Each year 9,000 of these pins join connecting rods to sliding crossheads in a pump. The crosshead is stainless steel, 37.94 mm in diameter, with a cross bore of 16 H7 and a central slot 18.4 mm wide. It slides in an aluminium bore of 38 mm, which the pin must never touch. The connecting rod's eye, in cast aluminium, is 18 mm wide and is bored 16.08 mm; it rocks 8.6 degrees to either side. The push is 5.9 kN at 1,180 rpm, in splashed hot oil. There is no room for clips or screws at the ends.

With no clips, the fit alone must keep the pin off the aluminium. I grind it to s6, at most 16.04 mm, so it is 0.010 to 0.039 mm tight in the reamed bore. Stainless grows more than alloy steel, which costs about 0.005 mm at 60 K, and even the loosest fit still grips. The same diameter leaves 0.04 mm of play in the rod's eye.

The crosshead is round, so at the pin's edge it is only 34.4 mm wide. A length of 34 mm keeps the flat ends inside that outline.

The eye presses on the pin with 5.9 kN / (16 x 18 mm) = 20 MPa, and double shear is only 15 MPa. Wear matters more than strength, so the pin is 42CrMo4, turned from bar, hardened and ground. Slim chamfers 1 mm long lead it into the bore.

CAD program (OpenSCAD, mm):

```openscad
// Crosshead pin.

$fn = 96;

PIN_D = 16.04;
PIN_L = 34;

PIN_PROFILE = [
    [PIN_D - 0.6, -PIN_L / 2],
    [PIN_D, 1 - PIN_L / 2],
    [PIN_D, PIN_L / 2 - 1],
    [PIN_D - 0.6, PIN_L / 2]
];

rotate_extrude()
    polygon([
        [0, -PIN_L / 2],
        for (p = PIN_PROFILE) [p[0] / 2, p[1]],
        [0, PIN_L / 2]
    ]);
```
